Six of these a year carry the robot's tall bumper panels, two to a panel, on the left, right and rear.

Datum: the base plate's top face, and the vertical plane in which the bumper's bushes seat. The plate's edge is 28 to 35 mm inboard of that plane, and there is one M4 place in the plate, 55 mm inboard. Two brass bushes with 5.94 mm spigots and 12 mm flanges sit at heights of 25.5 and 93.5 mm; the bumper's bolts slide in them. A spring leaf with a switch hangs behind, on two M2 screws 11 mm apart. It may sit 5.5 mm above the lower bush or 5.5 mm below the upper one, depending on the corner.

A steady push brings 40 N inward at the upper bush. The worst push, on a panel's top corner, brings 60 N at a height of 143 mm. Indoor use. If something must give, it should be cheap to replace.

The foot has to reach past the plate's edge to a single screw, so this is an angle with a 66 mm foot and a 105 mm upright, 18 mm wide. I laser-cut and bend it from 2.5 mm S355, then plate it with zinc.

The load decides the material. An inward push lifts the free part of the foot, and the most stressed section is at its 4.5 mm holes: 13.5 x 2.5² / 6 = 14.1 mm³. With 40 N at 92 mm above the foot's middle, that gives 261 MPa. Steel holds, aluminium 5052 would not.

The corner push gives about 600 MPa, and the bracket bends. I accept this. A stronger bracket would pass the full moment to the base plate, which costs far more to replace than one bracket on one screw.

The bush holes are reamed to 6 mm. Both switch rows are tapped M2, so one piece suits every corner. There is a spare 4.5 mm hole midway between the bushes and another in the foot. The top is crowned.

The part in build123d (millimetres):

```python
"""Tall bracket."""

from build123d import *

CLEAR = {1.6: 1.8, 2: 2.2, 2.5: 2.7, 3: 3.4, 4: 4.5}
PLATE_T = 2
PLATE_Z = 10
DECK = PLATE_Z + PLATE_T
BRACKET_W, BRACKET_T, BRACKET_R, BRACKET_CROWN = 18, 2.5, 4, 4
TALL_H, TALL_FOOT, TALL_FOOT_HOLES, SPARE_HOLE = 105, 66, (21, 55), 4.5
BOLT_LOW = 37.5
BOLT_STEP = 34
BOLT_HIGH = BOLT_LOW + 2 * BOLT_STEP
SEAT_HOLE = 6
LEAF_SCREW = 5.5
X = Vector(1, 0, 0)
Z = Vector(0, 0, 1)


def folded(plane, corners, thickness, radius):
    """The section of a bent strip whose middle line runs through corners."""
    with BuildSketch(plane) as section:
        with BuildLine():
            FilletPolyline(*corners, radius=radius + thickness / 2)
        trace(line_width=thickness)
    return section.sketch


def at(point, z_dir=Z, x_dir=None):
    return Location(Plane(point, x_dir=x_dir, z_dir=z_dir))


def bracket_line(foot, height):
    return [(-foot, BRACKET_T / 2), (-BRACKET_T / 2, BRACKET_T / 2), (-BRACKET_T / 2, height)]


TALL_LEAF_ROWS = (BOLT_LOW + LEAF_SCREW, BOLT_HIGH - LEAF_SCREW)
foot = TALL_FOOT
height = TALL_H
foot_holes = TALL_FOOT_HOLES
holes = [(BOLT_LOW, SEAT_HOLE), (BOLT_LOW + BOLT_STEP, SPARE_HOLE), (BOLT_HIGH, SEAT_HOLE)]
leaf_rows = TALL_LEAF_ROWS

with BuildPart() as angle:
    extrude(folded(Plane.XZ, bracket_line(foot, height - BRACKET_CROWN), BRACKET_T, BRACKET_R), BRACKET_W / 2, both=True)
    with BuildSketch(Plane.YZ):
        with BuildLine():
            crown = ThreePointArc((-BRACKET_W / 2, height - BRACKET_CROWN), (0, height), (BRACKET_W / 2, height - BRACKET_CROWN))
            Line(crown @ 1, crown @ 0)
        make_face()
    extrude(amount=BRACKET_T, dir=-X)
    with Locations(*[(-x, 0, BRACKET_T) for x in foot_holes]):
        Hole(CLEAR[4] / 2, BRACKET_T)
    for z, d in holes:
        with Locations(at((0, 0, z - DECK), X)):
            Hole(d / 2, BRACKET_T)
    with Locations(*[at((0, s * LEAF_SCREW, z - DECK), X) for z in leaf_rows for s in (-1, 1)]):
        Hole(1, BRACKET_T)  # M2 for a switch leaf of either hand

result = angle.part
```
